When a rope goes slack it can jump out of its wheel. A bar across the rim must prevent that. Twenty are needed a year.

Geometry, from the wheel's axle:
- wheel rim at 179 mm radius, rope 14 mm in diameter
- two steel cheeks, 60 mm apart, one on each side of the wheel, with 9 mm holes for M8 screws centred at 191 mm radius

The bar must never touch the rim, and the rope must not fit between them. In normal running nothing touches it; a slack rope may slap against it. It also has to hold the thin cheeks at their distance, and come off with hand tools when the rope is changed. Dry hall.

The hole centres lie 12 mm outside the rim. A bar of 16 mm diameter leaves 4 mm of gap: free of the wheel, and far too narrow for a 14 mm rope.

Made as a tube, the bar also does the spacing. An M8 screw runs through its 9 mm bore from cheek to cheek, and the tube, sawn to 60 mm, takes the clamping force. With a 3.5 mm wall its section is 137 mm², so 15 kN from the screw presses it with 110 MPa, which suits S355.

Precision tube comes with both diameters right, so the part is one saw length, tumbled to take off the burrs and zinc plated. Undoing one screw frees it.

The part in CadQuery (millimetres):

```python
"""Rope keeper. z runs along its bore, from the face of one cheek to the other; the wheel's axle lies parallel to it, 191 mm away."""

import cadquery as cq

CHEEK_GAP = 60
KEEPER_D = 16
CLEAR = {3: 3.4, 5: 5.5, 6: 6.6, 8: 9, 10: 11, 12: 13.5, 16: 17.5, 20: 21}

outer = KEEPER_D
inner = CLEAR[8]
length = CHEEK_GAP

result = cq.Workplane("XY").circle(outer / 2).circle(inner / 2).extrude(length)
```
